This plate swings a belt and pinion drive into mesh with a rack. From the pinion axis, x along and y up toward the rack: a 22 mm bush forms the pivot at (168, 15); two fixed 16 mm studs at (10, 107.5) and (265, 107.5) keep the plate flat. The pinion moves 1.5 mm each way, never 3 mm. A bearing housing has a 48 mm spigot on the pinion axis and four M5 screws on a 44 mm square. The 86 mm motor, with a 73 mm register and M6 screws on a 69.6 mm square, sits 94.6 mm away at 25° upward and needs 4 mm of belt adjustment. An M8 spring rod pulls upward at (-45, 52.5) with 305 N. A belt cover takes 3.5 mm screws at (63, -23) and (10, 62), a cable clip M5 at (86, 106). Rack force reaches 900 N. 80 a year.

The pinion must stay parallel to the pivot to bear on its rack across the full width, so both seats are bored in one set-up. I mill the plate from 15 mm aluminium 6061-T6 tooling plate.

- Thickness: the spring rod's thread goes 24 mm deep into the edge. At 15 mm, an M8 thread keeps 3.5 mm of metal on each side.
- Guides: the 16 mm studs run in slots 16.6 mm wide. Each slot lies square to its line from the pivot and is as long as 1.5 mm of pinion movement makes it there, so, with the play round the studs, they stop the pinion after about 1.8 mm.
- Motor: the register and the four screw holes are slots, 4 mm longer than wide, all along the belt's line. The motor slides to tighten the belt and stays square.
- Outline: it follows these points with 8 mm corners and steps in beside the rod, so that the rod enters a flat edge.

The housing and the clip have M5 threads through the plate. The cover's screws pass through 3.9 mm holes.

The model, in build123d:

```python
"""X swing plate. The origin is on the pinion axis, halfway through the plate; y runs away from the rack, so the brief's y values change sign here."""

from build123d import *

UP = (0, 0, 1)
FRONT = (0, -1, 0)
BOTH = (-1, 1)
HANGING = (Align.CENTER, Align.CENTER, Align.MAX)
PITCH = {3: 0.5, 4: 0.7, 5: 0.8, 6: 1, 8: 1.25, 10: 1.5, 16: 2}
TAP_DRILL = {3: 2.5, 4: 3.3, 5: 4.2, 6: 5, 8: 6.8, 10: 8.5, 16: 14}
CLEAR = {3: 3.4, 4: 4.5, 5: 5.5, 6: 6.6, 8: 9, 10: 11}
TAPPING_CLEAR = 3.9
MODULE = 1.5
PINION_TEETH = 20
PINION_R = MODULE * PINION_TEETH / 2
MOTOR_PILOT = 73
MOTOR_HOLES = [(a * 34.8, b * 34.8) for a in BOTH for b in BOTH]
BELT_CENTRES = 94.6
BELT_TAKE_UP = 4
HOUSING_SEAT = 48
HOUSING_HOLES = [(a * 22, b * 22) for a in BOTH for b in BOTH]
LEAD_IN = 0.5
SWING_T, SWING_R = 15, 8
BUSH_D = 22
STUD_SLOT = 16.6
SWING_LIFT = 1.5  # the pinion follows its rack so far each way; the slots end before the teeth, 3 deep in mesh, can jump
ROD_THREAD = 24
PIVOT = (168, -PINION_R)  # on the pitch line, so that the swing does not shift the mesh along the rack; with the two guides it holds the plate flat
X_DRIVE = dict(lean=-25, guides=[(10, -107.5), (265, -107.5)], rod=(-45, -52.5), foot=4, guard=[(63, 23), (10, -62)], clip=(86, -106),
               outline=[(290, -187), (290, -62), (185, 12), (20, 44), (-34, 36), (-60, -15), (-60, -52.5), (-20, -52.5), (-20, -135), (200, -135), (250, -187)])


def facing(point, way):
    return Location(Plane(origin=point, z_dir=way))


def drilled(d, deep, way, points):
    with Locations(*[facing(p, way) for p in points]):
        Cylinder(d / 2, deep, align=HANGING, mode=Mode.SUBTRACT)


def tapped(m, deep, way, points, blind=False):
    drilled(m, deep, way, points)
    if blind:
        drilled(TAP_DRILL[m], deep + 2 * PITCH[m], way, points)


def bored(d, deep, way, points):
    """A seat with its lead-in."""
    drilled(d, deep, way, points)
    with Locations(*[facing(p, way) for p in points]):
        Cone(d / 2, d / 2 + LEAD_IN, LEAD_IN, align=HANGING, mode=Mode.SUBTRACT)


def at_z(z, spots):
    return [(x, y, z) for x, y in spots]


def rounded_outline(points, radius):
    with BuildSketch() as outline:
        with BuildLine():
            Polyline(*points, close=True)
        make_face()
        fillet(outline.vertices(), radius)
    return outline.sketch


def motor_spot(drive):
    return Vector(BELT_CENTRES, 0).rotate(Axis.Z, drive["lean"])


def swing_plate(drive):
    motor = motor_spot(drive)
    with BuildPart() as plate:
        with BuildSketch():
            add(rounded_outline(drive["outline"], SWING_R))
            with Locations(motor):  # the motor slides to tighten the belt
                SlotCenterToCenter(BELT_TAKE_UP, MOTOR_PILOT + 0.2, rotation=drive["lean"], mode=Mode.SUBTRACT)
                with Locations(*MOTOR_HOLES):
                    SlotCenterToCenter(BELT_TAKE_UP, CLEAR[6], rotation=drive["lean"], mode=Mode.SUBTRACT)
            for guide in map(Vector, drive["guides"]):
                lift = (guide - Vector(PIVOT)).rotate(Axis.Z, 90) * SWING_LIFT / PIVOT[0]
                SlotCenterPoint(guide, guide + lift, STUD_SLOT, mode=Mode.SUBTRACT)
        extrude(amount=SWING_T / 2, both=True)
        bored(HOUSING_SEAT, SWING_T, UP, [(0, 0, SWING_T / 2)])
        bored(BUSH_D, SWING_T, UP, [(*PIVOT, SWING_T / 2)])
        tapped(5, SWING_T, UP, at_z(SWING_T / 2, HOUSING_HOLES))
        tapped(8, ROD_THREAD, FRONT, [(*drive["rod"], 0)], blind=True)
    return plate.part


with BuildPart() as plate:
    add(swing_plate(X_DRIVE))
    drilled(TAPPING_CLEAR, SWING_T, UP, at_z(SWING_T / 2, X_DRIVE["guard"]))
    tapped(5, SWING_T, UP, [(*X_DRIVE["clip"], SWING_T / 2)])

result = plate.part
```
